Nineteen spring contacts, each carrying 2 A at 24 V from a robot to its tool, need an insulating block that holds them in line with the tool's fixed pins: one in the centre, six on a 9.4 mm circle from 0° and twelve on an 18.4 mm circle from 15°. Each contact has a barrel 3.04 mm across and 18 mm long, with a 3.1 mm press ring 2 to 3 mm from its front and a tail behind it that is soldered while it sits in the block. From the housing's face, the block enters a 25 mm bore that runs from 5 to 13 mm back below a 37 mm recess, and an M3 set screw at 0° and 10.5 mm back must fix its angle; in front it carries a 25 mm V-ring that starts level with the housing's face, and the tool's contact block stops 6.2 mm out. Make 300 a year for -35 to 80 °C.

Soldering happens with the contacts already in the block, so the plastic must stand the heat. PEEK melts only at about 340 °C. At 300 a year it is turned from bar and drilled, with no mould to pay for.

The block is 18 mm long, like the barrels, and stands 5 mm out of the housing. That leaves 1.2 mm to the tool's block. The 3 mm holes grip the barrels by 0.04 mm and their press rings by 0.1 mm, and leave at least 1.7 mm of plastic between neighbours.

A 30.8 mm collar rests on the recess floor and sets the depth. Its front is level with the housing's face and backs the V-ring. Only a 2.2 mm band below the collar is a press fit; the part behind it is 24.8 mm in diameter and slides in.

The keyway for the set screw is at 0°, between two outer holes. It is open at the back and meets the screw 1.8 mm before the tight band enters, so the fitter finds the angle while the block still turns freely.

The part in OpenSCAD (millimetres):

```openscad
// Master insulator.

$fn = 96;
eps = 0.1;

SIGNAL_RECESS_DEPTH = 5;
BLOCK_D = 25;
BLOCK_Z = -13;
BLOCK_PROUD = 5;
PROBE_COLLAR_D = 31;
PROBE_COLLAR_DEPTH = 5;
KEY_D = 3;
KEY_Z = -10.5;
KEY_X = 11.3;
PROBE_D = 3;

function circle_of(d, angles) = [for (a = angles) d / 2 * [cos(a), sin(a)]];

CONTACTS = concat(
    [[0, 0]],
    circle_of(9.4, [0:60:300]),
    circle_of(18.4, [15:30:345])
);

// An insulator from its collar, which lies at z = seat, down through the housing.
// Its keyway is engaged before the tight band enters.
function block_outline(collar_d, collar_depth, seat) =
    let (band = BLOCK_D + 0.08, pilot = BLOCK_D - 0.2)
    [
        [collar_d - 0.2, seat + collar_depth],
        [collar_d - 0.2, seat],
        [band, seat],
        [band, seat - 2.2],
        [pilot, seat - 2.7],
        [pilot, BLOCK_Z]
    ];

V_RING_Z = PROBE_COLLAR_DEPTH - SIGNAL_RECESS_DEPTH;
PROBE_BLOCK_OUTLINE = concat(
    [[BLOCK_D, BLOCK_PROUD], [BLOCK_D, V_RING_Z]],
    block_outline(PROBE_COLLAR_D, PROBE_COLLAR_DEPTH, -SIGNAL_RECESS_DEPTH)
);

// A solid of revolution about z, from (diameter, z) corners.
module turned(profile) {
    rotate_extrude()
        polygon([for (p = profile) [p[0] / 2, p[1]]]);
}

// An outline from top to bottom, closed along the axis.
module bar(outline) {
    turned(concat(
        [[0, outline[0][1]]],
        outline,
        [[0, outline[len(outline) - 1][1]]]
    ));
}

module keyway() {
    translate([KEY_X, 0, 0])
        rotate([90, 0, 90])
            linear_extrude(BLOCK_D)
                hull()
                    for (z = [BLOCK_Z, KEY_Z])
                        translate([0, z]) circle(d = KEY_D);
}

difference() {
    bar(PROBE_BLOCK_OUTLINE);
    for (p = CONTACTS)
        translate([p[0], p[1], BLOCK_Z - eps])
            cylinder(d = PROBE_D, h = BLOCK_PROUD - BLOCK_Z + 2 * eps);
    keyway();
}
```
